Needed: 500,000 springs a year to close the jaws of a hand clamp. Its two arms turn on a 4.8 mm pin, and squeezing the handles together opens the jaws. Positions are from the pin's axis.

- The spring sits round the pin, between ears 22.0 mm apart, and must never bind on either.
- Each arm has a groove on the clamp's midline, 2.6 mm in radius, its floor 19.0 mm from the axis. It ends in a round cup 48 mm behind the axis. Vinyl covers the jaw tips and the handles; over the groove's last 4 mm it leaves a socket 4.6 mm wide and 4.5 mm high. The spring bears there, and nothing else centres it.
- Shut, each arm lies at 16.6° to the plane between them, with the handles spread. Opening turns the handles 50.6° toward each other.
- Torque: at least 1,200 N mm shut and 2,300 N mm after 24.5°; at most 4,900 N mm fully open.
- It is opened 10,000 times, and may stay loaded for weeks in damp air.

Torque has to rise from 1,200 to 2,300 N mm in 24.5° and still stay under 4,900 at the end. A torsion coil of 3.2 mm patented spring wire, 5.36 turns on 20 mm, gives 50 N mm a degree. Wound 31° when shut, it delivers 1,550, then 2,770, then 4,080 N mm. The last bends the wire to 1,270 MPa, or 1,530 on the coil's far side, where it may set slightly; life is to be tested.

At a pitch of 3.3 mm the shut coil is 21.0 mm long, counting 0.1 mm for its legs, which leave it leaning slightly outward to clear the next turn. Opening adds 0.14 turn, so it grows to about 21.5 mm. That leaves 0.5 mm between the ears, which a pitch 0.09 mm over would use up in 5.5 turns. A pitch of 3.4 mm would leave only 0.1 mm, used up by an error of 0.02 mm, closer than a wire former holds, and some springs would bind. Whether every coil runs free is still to be tested. The bore shrinks to about 16.3 mm, far from the pin.

The legs leave the coil at its two ends, so each is bent in toward the midline at 8 mm radius and runs straight to its cup. A wire former makes it; stress relief at 250 °C, zinc plating and a bake against hydrogen follow. The model shows the spring wound in the shut clamp, its legs 51° apart; it must be formed with them 82° apart.

The model, in FreeCAD:

```python
"""Spring, as it stands in the shut clamp, already wound 31 degrees; not its free shape."""

from math import asin, atan2, degrees, hypot, sin, tan

import FreeCAD as App
import Part
from FreeCAD import Vector

SHEET = 1.0
JAW_END = 56.0
PIVOT_Z = 20.0
RIB_X = -32.0
RIB_R = 3.6
GROOVE_L = 17.0  # under the vinyl the steel groove ends in a cup, the seat of the leg
VEE_STEP = 1.1
JAW_EDGE = [(JAW_END, VEE_STEP + SHEET, 0), (52, 2.3, 8), (45, 4.3, 8)]  # the walls run out behind a flat nose
SKIN = 1.1
RIM_R = 1.0
NOSE = 1.4
WIRE = 3.2
COIL_R, PITCH, WHOLE_TURNS = 10.0, 3.3, 5  # fully open, the coil has 0.5 mm to spare between the ears
LEG_X, LEG_Z = RIB_X - GROOVE_L + RIB_R - 1, SHEET + WIRE / 2 + 0.05  # a leg's end, a little way up its cup
LEG_RUN, KNEE_RUN, KNEE_Y, KNEE_R = 7.0, 15.0, 2.0, 8.0  # the legs are set toward the middle
HEEL_OUT = 0.1  # but first lean out by this, to clear the next turn


def edge_z(edge, x):
    """Height at x of the first straight of an edge."""
    (x0, z0, _), (x1, z1, _) = edge[:2]
    return z0 + (z1 - z0) * (x - x0) / (x1 - x0)


def tangent(x, z, radius):
    """Slope, in degrees, of the line from the pivot that grazes a circle at x, z of an arm."""
    return degrees(atan2(PIVOT_Z - z, abs(x)) - asin(radius / hypot(x, PIVOT_Z - z)))


def meet(edge, x):
    """Angle between the arms at which two vinyl rims, rounded about x, touch."""
    return 2 * tangent(x, edge_z(edge, x) + SKIN - RIM_R, RIM_R)


SHUT = meet(JAW_EDGE, JAW_END + NOSE - RIM_R)
LEG_SLOPE = tangent(LEG_X, LEG_Z, COIL_R)
TURNS = WHOLE_TURNS + (180 - SHUT - 2 * LEG_SLOPE) / 360


def leg():
    """Corners of the lower leg, from its end to the coil, laid level. The coil's axis is y."""
    length = (LEG_X**2 + (PIVOT_Z - LEG_Z) ** 2 - COIL_R**2) ** 0.5
    y = -TURNS * PITCH / 2
    corners = [(-length, 0), (-KNEE_RUN, -KNEE_Y), (-LEG_RUN, y - HEEL_OUT), (0, y)]
    return [Vector(x, y, -COIL_R) for x, y in corners]


def bend(before, corner, after):
    """Start, middle and end of the arc that rounds a corner of the leg."""
    back = (before - corner).normalize()
    ahead = (after - corner).normalize()
    half = back.getAngle(ahead) / 2
    reach = KNEE_R / tan(half)
    inward = (back + ahead).normalize()
    middle = corner + inward * (KNEE_R / sin(half) - KNEE_R)
    return corner + back * reach, middle, corner + ahead * reach


def section(center, along):
    """Outline of the wire at center, square to along."""
    up = Vector(0, 0, 1)
    outline = Part.Wire([Part.makeCircle(WIRE / 2)])
    outline.Placement = App.Placement(center, App.Rotation(up, along.cross(up), along, "ZXY"))
    return outline


end, knee, heel, start = leg()
knee_arc = bend(end, knee, heel)
heel_arc = bend(knee, heel, start)
leg_path = Part.Wire(
    [
        Part.LineSegment(end, knee_arc[0]).toShape(),
        Part.Arc(*knee_arc).toShape(),
        Part.LineSegment(knee_arc[2], heel_arc[0]).toShape(),
        Part.Arc(*heel_arc).toShape(),
        Part.LineSegment(heel_arc[2], start).toShape(),
    ]
)
lower = leg_path.makePipeShell([section(end, knee - end)], True, False)

helix = Part.makeHelix(PITCH, TURNS * PITCH, COIL_R, 0, True)
helix.Placement = App.Placement(
    Vector(0, start.y, 0),
    App.Rotation(Vector(0, 0, -1), Vector(-1, 0, 0), Vector(0, 1, 0), "ZXY"),
)
coil = helix.makePipeShell([section(start, start - heel)], True, True)

# x halves the shut clamp
tilt = -SHUT / 2 - LEG_SLOPE
lower = lower.rotated(Vector(0, 0, 0), Vector(0, 1, 0), tilt)
coil = coil.rotated(Vector(0, 0, 0), Vector(0, 1, 0), tilt)
upper = lower.rotated(Vector(0, 0, 0), Vector(1, 0, 0), 180)

result = lower.fuse(coil).fuse(upper)
Part.show(result)
```
